- Job: carries one finger of a hand-worked lazy-tongs grabber and turns its squeeze into linkage motion. Two identical pieces cross, one turned over.
- Datum: crossing pivot at (0, 0). The next link's pivot is at (20, 0).
- Pins: 2 mm steel, with a 2.3 mm knurl under the head. One copy must hold the knurls; the other must turn on the plain shanks.
- Layer height: 2 mm nominal.
- Motion: the pivot line stands 20.5° to the grabber's centre line when shut and 42.2° when open.
- Finger: up to 14 mm across, pushing both ways. The two finger middles stay within 50 mm, and the finger holds must not overlap when shut.
- A 5 N squeeze must give at least 90 N·mm about the crossing pivot when shut.
- Worst load: a 15 N squeeze, shut, square to the centre line.
- Supplied joined to the kit's other flat pieces; a child breaks it free.
- 40,000 a year, for dry classrooms.

The finger pushes both ways, so it gets a closed ring: 15.5 mm bore, 4 mm wall. The ring's centre is 25.5 mm from the crossing pivot, which gives 5 × 25.5 cos 35.5° = 104 N·mm.

On a straight handle the two ring centres would close to 17.9 mm, and the 23.5 mm rings would overlap. Set 15° outward, they stay 29.6 mm apart when shut and 43 mm when open.

The piece is laser-cut from 2 mm basswood plywood with the grain along the bar. The cross plies help the ring where the face grain runs across its wall. At 15 N the crossing hole sees 311 N·mm. The 7.5 mm bar, less its hole, has 18.3 mm³ of section modulus, so the stress is 17 MPa.

Both holes are 2.1 mm: tight on the knurl, running on the shank. One outline therefore serves either way up. The break-off tabs, 0.5 mm wide, sit on the bar's front end and the back of the ring, clear of the finger.

CAD program (CadQuery, mm):

```python
"""Handle. Finger ring on a bar; the origin is the crossing pivot. The lower handle is the same piece turned over."""

from math import cos, radians, sin
import cadquery as cq

SHEET = 2  # basswood plywood, for every wooden piece
TAB = 0.5  # width of a tab
STUB = 0.1  # what stays of it on the piece
BAR = 7.5  # width of every bar
PITCH = 20  # pivot to pivot, on handles and middle links
RING_OUTSIDE = 23.5
RING_BORE = 15.5
RING_REACH = 25.5  # from the handle pivot to the ring's centre
RING_ANGLE = 15  # outward of the bar
PIN = 2  # the standard model shaft
PIVOT_HOLE = PIN + 0.1  # in both layers: tight on the knurl, a running fit on the shank


def polar(length, angle, start=(0, 0)):
    return (start[0] + length * cos(radians(angle)), start[1] + length * sin(radians(angle)))


RING_CENTRE = polar(-RING_REACH, RING_ANGLE)
HANDLE_TABS = [polar(BAR / 2, 0, (PITCH, 0)), polar(RING_OUTSIDE / 2, 180, RING_CENTRE)]

handle = (
    cq.Workplane("XY")
    .pushPoints([RING_CENTRE])
    .circle(RING_OUTSIDE / 2)
    .extrude(SHEET)
    .pushPoints([(0, 0)])
    .slot2D(2 * PITCH + BAR, BAR)
    .extrude(SHEET)
    .pushPoints([RING_CENTRE])
    .circle(RING_BORE / 2)
    .cutThruAll()
    .pushPoints([(0, 0), (PITCH, 0)])
    .circle(PIVOT_HOLE / 2)
    .cutThruAll()
    .pushPoints(HANDLE_TABS)
    .rect(2 * STUB, TAB)
    .extrude(SHEET)
)

result = handle
```
